A hitch arm of 20 mm steel plate is weakened where two M20 threads for its hook go through it. I want it reinforced on its inner face. Two arms a machine make 40 pieces a year.

Datum: the arm's pivot, x along the arm, y up from its centre line. The threads are at x = 405 and 462, on the centre line. The arm ends at 492. Its lower edge is at y = −46, where a brace is welded on later. Its upper edge falls from 64 at x = 350 to 46 at the end. A sensor occupies the inner face up to x = 288.

The implement pushes the hook sideways with 1 kN at x = 580. The outer face is taken by the hook. Mud and water get everywhere.

Sideways, the plate bends about its thin direction, and at the first thread only 83 of its 103 mm of height are left: 1,000 N × 175 mm / 5,530 mm³ = 32 MPa. A 6 mm plate welded to the inner face brings this to about 20 MPa.

Mild steel is enough at that stress and welds readily. The piece is one flat laser-cut blank without holes, so it also closes the inner ends of both threads against mud.

It runs from x = 318 to 484 and is 72 mm high. That keeps it clear of the sensor and leaves a ledge of 8 mm at the arm's end and at least 10 mm above and below for the weld.

The end toward the pivot has 35 mm corners and is nearly a half circle. The stiffness therefore rises gradually, and no straight weld lies across the arm there.

The model, in build123d:

```python
"""Link cheek."""

import math
from build123d import *

def outline(points):
    """The face inside points (u, v) or (u, v, corner radius)."""
    spots = [Vector(*p[:2]) for p in points]
    corners = []
    for k, point in enumerate(points):
        here = spots[k]
        back, on = (spots[k - 1] - here).normalized(), (spots[(k + 1) % len(spots)] - here).normalized()
        if len(point) > 2 and point[2]:
            half = math.radians(back.get_angle(on)) / 2
            leg, rise = point[2] / math.tan(half), point[2] / math.sin(half) - point[2]
            corners.append([here + back * leg, here + (back + on).normalized() * rise, here + on * leg])
        else:
            corners.append([here])
    edges = []
    for corner, following in zip(corners, corners[1:] + corners[:1]):
        if len(corner) == 3:
            edges.append(Edge.make_three_point_arc(*corner))
        if (following[0] - corner[-1]).length > 1e-5:
            edges.append(Edge.make_line(corner[-1], following[0]))
    face = Face(Wire(edges))
    return face if face.normal_at().Z > 0 else -face


HOOK_TAIL = 318
CHEEK_T = 6

with BuildPart() as cheek:
    extrude(outline([(HOOK_TAIL, -36, 35), (484, -36, 6), (484, 36, 6), (HOOK_TAIL, 36, 35)]), CHEEK_T)

result = cheek.part
```
